Design the top front skin of a process cabinet 914 mm wide; 40 are needed a year. It carries the operator's controls and closes the front from 1521 to 1873 mm above the floor. Take the middle of its lower edge, on the outer face, as datum, with left and right as the operator sees them.

A touch screen is centred 174 mm up. Its body is 258 x 200 mm, its bezel 300 x 230, and its four M4 studs stand 140 mm to each side and 105 above and below its centre. Two 22 mm push buttons sit 320 mm to the right, at 119 and 219 mm up.

Behind are two welded posts, their outer side faces 908 mm apart and their fronts 20 mm behind the skin. Each has M5 threads in its side face, 33 mm behind the skin, 49 and 269 mm up. No screws may show on the front, and the panel must be earthed.

Screws may not show in front, so the panel reaches round the posts. It is a shallow pan of 1.5 mm DC01 steel with side flanges 44.5 mm deep, which cover the threads 33 mm back. Lips of 19 mm along the top and bottom stiffen the long edges and stop 1 mm short of the posts' fronts.

Inside the flanges the pan measures 911 mm against 908 over the posts. That leaves 1.5 mm a side for shims, because welded posts won't stand exactly true. For the same reason the flange holes are 7.5 mm for M5 screws. Serrated screw heads cut through the paint and earth the panel.

The screen's opening is 260 x 202 mm, 1 mm clear of the body all round and well hidden by the bezel. Its stud holes are 4.5 mm, and the buttons get the standard 22.5.

Laser cutting makes every opening in one pass without tools. The edges are brushed before folding, and the pan is then powder-coated.

The model, in CadQuery:

```python
"""Control panel. Its front faces +y, so the operator's right lies toward -x."""

import cadquery as cq

CLEAR = {3: 3.4, 4: 4.5, 5: 5.5, 6: 6.6, 8: 9}
WIDE = {5: 7.5, 6: 7.5, 10: 12}  # clearance holes that meet a weldment
WIDTH, HEIGHT = 914, 1778
SKIRT = 95
TOP = SKIRT + HEIGHT
SKIN, SKIN_BEND, SEAM = 1.5, 1, 2
FRONT_SEAMS = (810, 1520)
WRAP, LIP = 44.5, 19  # side flanges round the posts, and returns at the seams
SCREEN, SCREEN_STUD = (0, 1695), (140, 105)
STOP_BUTTON, POWER_BUTTON = (-320, 1640), (-320, 1740)
TUBE = 50
FRAME_INSET = 20
POST_Y = FRAME_INSET + TUBE / 2
SCREW_ROW = 12  # two rows of panel screws, either side of a post's middle
PANEL_SCREWS = (1570, 1790)


def channel(plane, low, high, leg, length, t=SKIN, r=SKIN_BEND):
    """A sheet from low to high over its outside faces, with a bend and a leg at both ends."""
    outer = r + t
    return (
        cq.Workplane(plane)
        .moveTo(low, leg)
        .lineTo(low, outer)
        .tangentArcPoint((low + outer, 0), relative=False)
        .lineTo(high - outer, 0)
        .tangentArcPoint((high, outer), relative=False)
        .lineTo(high, leg)
        .lineTo(high - t, leg)
        .lineTo(high - t, outer)
        .tangentArcPoint((high - outer, t), relative=False)
        .lineTo(low + outer, t)
        .tangentArcPoint((low + t, outer), relative=False)
        .lineTo(low + t, leg)
        .close()
        .extrude(length)
    )


z0, z1 = FRONT_SEAMS[1] + SEAM / 2, TOP
height = z1 - z0
relief = SKIN + SKIN_BEND  # the flanges stop short of the corners by one bend

# A pan whose side flanges are screwed to the posts
sides = channel(
    cq.Plane(origin=(0, 0, height - relief), xDir=(1, 0, 0), normal=(0, 0, -1)),
    -WIDTH / 2, WIDTH / 2, WRAP, height - 2 * relief,
)
lips = channel(
    cq.Plane(origin=(-WIDTH / 2 + relief, 0, 0), xDir=(0, 0, 1), normal=(1, 0, 0)),
    0, height, LIP, WIDTH - 2 * relief,
)
panel = sides.union(lips)

screws = (
    cq.Workplane("YZ", origin=(-WIDTH / 2, 0, 0))
    .pushPoints([(SCREW_ROW - POST_Y, z - z0) for z in PANEL_SCREWS])
    .circle(WIDE[5] / 2)
    .extrude(WIDTH)
)

screen = (
    cq.Workplane("XZ", origin=(0, 0, -z0))
    .center(*SCREEN)
    .rect(260, 202)
    .rarray(2 * SCREEN_STUD[0], 2 * SCREEN_STUD[1], 2, 2)
    .circle(CLEAR[4] / 2)
    .extrude(SKIN)
)

buttons = (
    cq.Workplane("XZ", origin=(0, 0, -z0))
    .pushPoints([STOP_BUTTON, POWER_BUTTON])
    .circle(22.5 / 2)  # IEC 60947-5-1 mounting hole
    .extrude(SKIN)
)

result = panel.cut(screws).cut(screen).cut(buttons)
```
